It joins a robotic arm's shoulder joint to the tube of the upper arm.

The datum is the joint's axis at its end face. Depth counts away from the joint, and angles run anticlockwise from the tube's direction, as seen from the joint.

- Joint: 66 mm across. Twelve M3 screws on a 54 mm circle, the first at 0°, go through this part into it. Two 3 mm dowels on that circle, at 135° and 315°, stand 2.2 mm proud. An 18 mm shaft end turns in the middle and stands 2 mm proud.
- Tube: 28 mm across, square to the joint's axis at a depth of 24 mm. It starts 41 mm from that axis, behind a 0.8 mm plug flange with an 18 mm bore.
- The plug has three radial M2.5 threads, 53 mm from the axis, at 60°, 180° and 300° round the tube from the joint's side.
- A jig sets the arm's length, so the tube needs some play before it is fixed for good.
- Load: 49 N·m about the joint's axis. Keep it light. Two a year.

Joint and tube lie at right angles and 24 mm apart, so the part is a cup with a socket growing out of its side. A weld would distort both fits. It is milled from a solid block of 7075-T6.

The cup is 70 mm across, with a 3.5 mm floor on the joint and a rim that reaches 2 mm over it to centre it. Its 62 mm bore is open at the back, so a straight key reaches all twelve screws. A pocket of 20 × 2.5 mm clears the turning shaft end.

The socket is 28.2 mm in the bore and 21.2 mm deep. That leaves a glue line of 0.1 mm all round and 0.4 mm of float along the tube. The screw holes are 3.1 mm for the same reason. At its root the 1.1 mm wall sees 49,000 / 716 = 68 MPa, far below the alloy's yield.

A blend of R9 leads the socket into the cup. The cup is cut back on a slant to 12 mm on the far side, where it carries little.

The part in build123d (millimetres):

```python
"""Shoulder fitting."""

import math
from dataclasses import dataclass
from functools import cache
from build123d import *

BENCH_H = 350  # floor to bench top
SHOULDER_H = 173  # bench top to J2
UPPER_ARM = 590  # J2 to J3
FOREARM = 489  # J3 to the wrist centre
TUBE_OFFSET = 100  # the upper tube lies this far behind J1
CRANK = 92  # the forearm tube ends this far off J4
YAW = 2  # J1, swung back from the outrigger's line
ELEVATION = -4.5  # upper arm above level
FOLD = 151.3  # elbow, from straight
WRIST_BEND = 90  # tool, from straight
FIT = 0.03  # comes off each spigot
LEAD = 0.3  # lead-in chamfer
PITCH = {1.6: 0.35, 2: 0.4, 2.5: 0.45, 3: 0.5, 4: 0.7, 5: 0.8, 6: 1, 8: 1.25}  # ISO 261 coarse
TAP_DRILL = {1.6: 1.25, 2: 1.6, 2.5: 2.05, 3: 2.5, 4: 3.3, 5: 4.2, 6: 5, 8: 6.8}
CLEAR = {1.6: 1.8, 2: 2.2, 2.5: 2.7, 3: 3.4, 4: 4.5, 5: 5.5, 6: 6.6, 8: 9}  # ISO 273
DRILL_POINT = 140
PILOT = 1  # the hub's land sits this deep in its link
HUB_SCREWS = 8
LINK_SCREWS = 12
KEY_ANGLES = (45, 225)  # two more holes clock the output flange
DOWEL_D = 2.5
KEY_DOWEL = (3, 16, 3.5)  # diameter, length, depth in the housing
DOWEL_ROOM = 0.03  # pedestal and links go over pressed dowels, with holes that are reamed this much over
LOST_MOTION = 13  # the elbow's ring has narrow keys and is pushed this far each way before it stops


@dataclass(frozen=True)
class Size:
    """One size of joint."""
    name: str
    od: float
    length: float
    cover: tuple  # height, half angle of the body, angle of the screws
    bearing: tuple  # bore, outside
    land: float  # the hub's pilot land
    back_bore: float
    front_bore: float
    floor: tuple  # z of the back of the hub's floor and of the flexspline's seat
    flange: tuple  # the housing's inner flange: z, bore
    spline: tuple  # circular spline: outside, z, thickness, hole circle
    cup: tuple  # flexspline: outside, boss, boss thickness, bore
    generator: tuple  # its Oldham hub: bore, outside, length; the whole set's length
    gearhead: tuple  # diameter, length, pilot, shaft
    shaft_length: float
    motor: tuple  # diameter, length, detent length, encoder length
    collar: float  # the coupling's, round the gearhead's shaft
    cross_pin: tuple  # diameter, length
    hub_screw: tuple  # thread, length, circle
    link_screw: tuple
    cup_screw: tuple
    cup_dowel: tuple  # diameter, length, circle
    cover_screw: tuple
    adapter_screw: tuple
    gearhead_screw: tuple
    set_screw: tuple  # thread, length
    end_screw: tuple
    tooth: tuple  # the housing's stop: width, inside and outside diameter
    wall: float  # flanges of the links
    mouth: float  # pilot bore at the output; none where the link is screwed through the circular spline
    planetary: int
    watts: int
    detent: int  # mN m at the motor's shaft
    gear_size: int
    torque: tuple  # rated, peak
    speed: float


LARGE = Size("Large", od=66, length=41, cover=(13, 38, 46), bearing=(50, 61), land=57, back_bore=40, front_bore=45, floor=(3, 10.5),
             flange=(24, 48), spline=(60, 30.5, 6.5, 54), cup=(43, 27.2, 3, 10), generator=(8, 18, 19.5, 32.5),
             gearhead=(26, 36, 14, 5), shaft_length=10, motor=(25, 43, 4.5, 9), collar=10, cross_pin=(2, 10), hub_screw=(2.5, 8, 52), link_screw=(3, 20, 54), cup_screw=(5, 12, 19),
             cup_dowel=(3, 8, 21.5), cover_screw=(1.6, 6), adapter_screw=(2.5, 10, 33), gearhead_screw=(2.5, 6, 20), set_screw=(3, 3), end_screw=(3, 8), tooth=(10, 63, 73),
             wall=3.5, mouth=0, planetary=50, watts=20, detent=2, gear_size=17, torque=(31, 49), speed=5)
SMALL = Size("Small", od=57, length=37, cover=(10, 24, 33), bearing=(40, 51), land=45, back_bore=30, front_bore=33, floor=(7, 12.5),
             flange=(24, 31), spline=(40, 27, 5, 35), cup=(28, 17.8, 2, 6), generator=(4, 11, 16, 25.8),
             gearhead=(16, 21, 9, 3), shaft_length=7, motor=(16, 24, 3, 6), collar=6.5, cross_pin=(1, 6), hub_screw=(2, 6, 40), link_screw=(2, 6, 52), cup_screw=(3, 10, 12),
             cup_dowel=(2, 6, 15), cover_screw=(2, 6), adapter_screw=(2, 10, 23.5), gearhead_screw=(1.6, 6, 13), set_screw=(2, 2), end_screw=(2, 6), tooth=(6, 52.4, 57 - FIT),
             wall=3, mouth=46, planetary=40, watts=4, detent=1, gear_size=11, torque=(5, 7.6), speed=8)
GEAR_ROOM = (1, 0.5)


@dataclass(frozen=True)
class Bracket:
    """A right-angle bracket: it sits on the output of one joint (along z) and carries the hub of the next (along -y)."""
    below: Size
    beyond: Size
    foot: float  # centre to the face on the housing
    reach: float  # centre to the face on the hub
    widths: tuple  # across five sections, from the foot ring round to the hub ring
    throat: float  # 0: straight inner side, 1: round
    bores: tuple  # along z, along y
    window: tuple  # the open corner: y, z, radius
    cover_holes: tuple  # spare holes round the window's rim: axis, level, angles
    sunk: float = 0  # the bore along y goes this much deeper, so that the one along z leaves the hub's screws a flat seat


LIP = 2  # a link's rim reaches this far over the housing
SHOULDER = Bracket(LARGE, LARGE, foot=33, reach=36, widths=(70, 70, 70, 68, 61), throat=0, bores=(62, 57.2), window=(-18, -21, 30), cover_holes=("z", -26, (45, 135)))
ELBOW = Bracket(LARGE, SMALL, foot=34, reach=42, widths=(70, 70, 68, 62, 52), throat=1, bores=(62, 47), window=(-25, -19, 28), cover_holes=("y", -33, (-118, -62)))
WRIST = Bracket(SMALL, SMALL, foot=30, reach=32, widths=(62, 62, 61, 58, 52), throat=0, bores=(56.6, 47), window=(-6, -17, 20), cover_holes=(), sunk=0.4)


@dataclass(frozen=True)
class Fitting:
    """A tube end: a cup about the joint's axis (its face on z = 0, body below) with a socket along x."""
    size: Size
    on_hub: bool
    od: float
    bore: float
    drop: float  # face to the tube's axis
    length: float  # joint axis to the socket's mouth
    blend: float
    heel: float  # depth of the cup on the side away from the tube
    screws: tuple  # angles round the socket


TUBE_D, SOCKET_D = 28, 30.4
TUBE_LAP = 20
GLUE_GAP = 0.2
PLUG_FLANGE = 0.8
PLUG_BORE = 18
TUBE_FLOAT, TUBE_HOLE = 0.4, 3.1  # room under the plug, and ISO 273 coarse holes for its screws: the jig sets a link, not its pieces
TUBE_SCREW_AT, TUBE_SCREW = 8, (2.5, 6)
SOCKET_DEPTH = TUBE_LAP + PLUG_FLANGE + TUBE_FLOAT
J1_H = SHOULDER_H - SHOULDER.foot - LARGE.length
J2_Y = SHOULDER.reach - PILOT
J3_Y = ELBOW.foot + LARGE.length
J4_X = ELBOW.reach - PILOT
J5_Z = WRIST.foot + SMALL.length
J6_Y = WRIST.reach - PILOT
SHOULDER_END = Fitting(LARGE, False, od=70, bore=62, drop=TUBE_OFFSET - J2_Y - LARGE.length, length=61, blend=9, heel=12, screws=(60, 180, 300))
ELBOW_END = Fitting(LARGE, True, od=61, bore=57.2, drop=TUBE_OFFSET - J3_Y + PILOT, length=55, blend=13, heel=15, screws=(85, 205, 325))
WRIST_END = Fitting(SMALL, True, od=51, bore=47, drop=CRANK - J5_Z + PILOT, length=49, blend=13, heel=15, screws=(170, 290, 50))


def tan(a):
    return math.tan(math.radians(a))


def frame(origin, z, x):
    return Location(Plane(origin, x_dir=x, z_dir=z))


FLIP = Rot(180, 0, 0)
BENCH = Pos(0, 0, BENCH_H)
TURRET = BENCH * Pos(0, 0, SHOULDER_H) * Rot(0, 0, YAW)
UPPER = TURRET * Rot(0, -ELEVATION, 0)  # x runs to the elbow
FORE = UPPER * Pos(UPPER_ARM, 0, 0) * Rot(0, 180 - FOLD, 0)  # -x runs to the wrist
HAND = FORE * Pos(-FOREARM, 0, 0)


@dataclass
class Axle:
    """A joint in its place: z along its axis, x toward its sensor cover."""
    name: str
    size: Size
    at: Location
    travel: tuple
    lead: float = 0  # how heater, lead and plug are turned on the motor
    lost: float = 0  # how far its stop ring turns on the hub, each way
    limit: float = math.inf  # N m at its drive's current limit, where that is set below the size's peak

    @property
    def span(self):
        return round(self.travel[1] - self.travel[0])

    @property
    def hub(self):
        """The hub is clocked so that the stop ring's lobe lies opposite the housing's tooth in the middle of the travel."""
        return self.at * Rot(0, 0, sum(self.travel) / 2)

    @property
    def housing(self):
        return "elbow housing" if self.lost else "housing"


J1 = Axle("J1", LARGE, BENCH * Pos(0, 0, J1_H) * Rot(0, 0, YAW - 60), (-160 - YAW, 160 - YAW), limit=15)
J2 = Axle("J2", LARGE, UPPER * frame((0, J2_Y, 0), (0, 1, 0), (1, 0, 0)), (ELEVATION - 180, ELEVATION + 15), lead=28)
J3 = Axle("J3", LARGE, FORE * frame((0, J3_Y, 0), (0, -1, 0), (1, 0, 0)), (-175 - FOLD, 180 - FOLD), lost=LOST_MOTION, limit=20)
J4 = Axle("J4", SMALL, FORE * frame((-J4_X, 0, 0), (-1, 0, 0), (0, -1, 0)) * Rot(0, 0, 105), (-160, 160), lead=150)
J5 = Axle("J5", SMALL, HAND * Pos(0, 0, -J5_Z) * Rot(0, 0, 120), (-110 - WRIST_BEND, 110 - WRIST_BEND), lead=30)
J6 = Axle("J6", SMALL, HAND * frame((0, -J6_Y, 0), (0, -1, 0), (1, 0, 0)) * Rot(0, 0, 105), (-160, 160), lead=75)
SEATS = {  # each link's place, the joint under it and the joint on it
    SHOULDER: (TURRET * Rot(0, 0, 180), J1, J2),
    ELBOW: (FORE * frame((0, 0, 0), (0, -1, 0), (0, 0, -1)), J3, J4),
    WRIST: (HAND, J5, J6),
    SHOULDER_END: (UPPER * frame((0, TUBE_OFFSET - SHOULDER_END.drop, 0), (0, -1, 0), (1, 0, 0)), J2, None),
    ELBOW_END: (UPPER * frame((UPPER_ARM, TUBE_OFFSET - ELBOW_END.drop, 0), (0, -1, 0), (-1, 0, 0)), None, J3),
    WRIST_END: (HAND * Pos(0, 0, WRIST_END.drop - CRANK), None, J5),
}


@dataclass
class Holes:
    """Like holes. Each place is a mouth, its z pointing out of the face."""
    name: str
    places: list
    d: float
    depth: float
    kind: str = "drill"  # or "tap", "ream"
    through: bool = True
    counterbore: tuple = ()

    @property
    def pilot(self):
        return {"drill": self.d, "tap": TAP_DRILL.get(self.d), "ream": round(self.d - 0.2, 1)}[self.kind]

    @property
    def pilot_depth(self):
        return self.depth + (0 if self.through or self.kind == "drill" else 0.8 if self.kind == "ream" else 2 * PITCH[self.d])

    @property
    def point(self):
        return self.pilot / 2 / tan(DRILL_POINT / 2)

    def from_behind(self):
        return Holes(self.name, under([p * Pos(0, 0, -self.depth) for p in self.places]), self.d, self.depth, self.kind)

    def seen_from(self, link, joint):
        return Holes(self.name, [link.inverse() * joint * p for p in self.places], self.d, self.depth, self.kind, self.through, self.counterbore)


def circle(n, d, z, first=0):
    return spots([first + 360 * k / n for k in range(n)], d, z)


def spots(angles, d, z):
    return [Rot(0, 0, a) * Pos(d / 2, 0, z) for a in angles]


def radial(angles, d, z):
    return [p * Rot(0, 90, 0) for p in spots(angles, d, z)]


def under(places):
    return [p * FLIP for p in places]


def chamfered(points):
    """A third number at a corner is its chamfer."""
    out = []
    for k, p in enumerate(points):
        ways = [(Vector(*points[j % len(points)][:2]) - Vector(*p[:2])).normalized() * p[2] for j in (k - 1, k + 1)] if len(p) > 2 else [Vector()]
        out += [(p[0] + w.X, p[1] + w.Y) for w in ways]
    return out


def outline(points, plane=Plane.XZ):
    with BuildSketch(plane) as sketch:
        with BuildLine():
            Polyline(*chamfered(points), close=True)
        make_face()
    return sketch.sketch


def drill(*groups):
    """Cuts the holes in the part that is being built."""
    for h in groups:
        top = [(h.counterbore[0] / 2, 0), (h.counterbore[0] / 2, -h.counterbore[1]), (h.d / 2, -h.counterbore[1])] if h.counterbore else [(h.d / 2, 0)]
        pilot = [] if h.through or h.kind == "drill" else [(h.pilot / 2, -h.depth), (h.pilot / 2, -h.pilot_depth)]
        cutter = Solid.revolve(outline([(0, 0), *top, (h.d / 2, -h.depth), *pilot, (0, -h.pilot_depth - (0 if h.through else h.point))]).face(), 360, Axis.Z)
        add([p * cutter for p in h.places], mode=Mode.SUBTRACT)


def gear_end(s):
    """z of the end of the Oldham hub."""
    return s.floor[1] + s.generator[3]


def gear_room(s):
    """The pocket for the Oldham hub in the next link: diameter, and depth from the housing's end."""
    return s.generator[1] + 2 * GEAR_ROOM[0], gear_end(s) + GEAR_ROOM[1] - s.length


def on_hub(s, top=True):
    """The holes by which a link is screwed to a hub, in the hub's frame."""
    thread, _, d = s.hub_screw
    turned, z = (under, -s.wall) if not top else (list, 0)
    return [Holes("hub screws", turned(circle(HUB_SCREWS, d, z, 180 / HUB_SCREWS)), CLEAR[thread], s.wall),
            Holes("hub dowel", turned(spots([180], d, z)), DOWEL_D + DOWEL_ROOM, s.wall, "ream")]


def on_housing(s):
    """The holes by which a link is screwed to a housing, in the housing's frame."""
    thread, _, d = s.link_screw
    keys = Holes("clocking screws", under(spots(KEY_ANGLES, d, s.length)), CLEAR[thread], s.wall) if s.mouth else Holes("dowels", under(spots(KEY_ANGLES, d, s.length)), KEY_DOWEL[0] + DOWEL_ROOM, s.wall, "ream")
    return [Holes("housing screws", under(circle(LINK_SCREWS, d, s.length)), CLEAR[thread], s.wall), keys]


def seat_holes(link):
    at, below, beyond = SEATS[link]
    return ([h.seen_from(at, below.at) for h in on_housing(below.size)] if below else []) + ([h.seen_from(at, beyond.hub) for h in on_hub(beyond.size)] if beyond else [])


def motor_way(s):
    """A link's hole clears the motor adapter, which only the hub centres."""
    return s.back_bore + 1


def hub_seat(s):
    """Half section of what a link loses for a hub, in the hub's frame: the pilot recess and the way for the motor."""
    return [(0, -s.wall - 0.1), (motor_way(s) / 2, -s.wall - 0.1), (motor_way(s) / 2, 0), (s.land / 2, 0), (s.land / 2, PILOT - LEAD), (s.land / 2 + LEAD, PILOT), (0, PILOT)]


def housing_seat(s):
    """Half section of what a link loses for a housing, from the housing's end."""
    room, depth = gear_room(s)
    return [(0, depth), (room / 2, depth), (room / 2, 0), (s.od / 2, 0), (s.od / 2, LEAD - LIP), (s.od / 2 + LEAD, -LIP), (0, -LIP)]


def socket_frame(f):
    """At the socket's mouth, z pointing along the tube."""
    return frame((f.length, 0, -f.drop), (1, 0, 0), (0, 0, 1))


def cross_holes(mouth, angles, d, depth, plug=False):
    """For the three screws that cross socket and tube into the plug, where they enter at the diameter d."""
    places = [mouth * p for p in radial(angles, d, -TUBE_SCREW_AT)]
    return Holes("tube screws", places, TUBE_SCREW[0], depth, "tap") if plug else Holes("tube screws", places, TUBE_HOLE, depth)


def fitting_holes(f):
    return [*seat_holes(f), cross_holes(socket_frame(f), f.screws, SOCKET_D, 2)]


@cache
def make_fitting(f):
    r, top, bottom = f.od / 2, 0 if f.on_hub else LIP, -f.drop - SOCKET_D / 2 - 0.2
    floor = -f.size.wall - (PILOT if f.on_hub else 0)
    with BuildPart() as fitting:
        with Locations((0, 0, -f.drop)):
            Cylinder(r, 80, rotation=(0, 0, 180))
        with BuildSketch(Plane((0, 0, -f.drop), x_dir=(0, 0, -1), z_dir=(1, 0, 0))):
            Circle(SOCKET_D / 2)
        extrude(amount=f.length)
        fillet(fitting.edges().filter_by(GeomType.BSPLINE), f.blend)
        extrude(outline([(-r - 1, top), (f.length + 1, top), (f.length + 1, bottom), (r - 4, bottom), (-r - 1, -f.heel)]), f.od, both=True, mode=Mode.INTERSECT)
        with BuildSketch(Plane.XY.offset(floor)):
            Circle(f.bore / 2)
        extrude(amount=bottom, mode=Mode.SUBTRACT)
        seat = [(x, h - PILOT) for x, h in hub_seat(f.size)] if f.on_hub else [(x, -h) for x, h in housing_seat(f.size)]
        revolve(outline(seat), Axis.Z, mode=Mode.SUBTRACT)
        socket = (TUBE_D + GLUE_GAP) / 2
        revolve(outline([(f.bore / 4, 0), (f.bore / 4, PLUG_BORE / 2), (f.length - SOCKET_DEPTH, PLUG_BORE / 2), (f.length - SOCKET_DEPTH, socket), (f.length - LEAD, socket),
                         (f.length, socket + LEAD), (f.length, 0)], Plane.XY.offset(-f.drop)), Axis((0, 0, -f.drop), (1, 0, 0)), mode=Mode.SUBTRACT)
        drill(*fitting_holes(f))
    return fitting.part


result = make_fitting(SHOULDER_END)
```
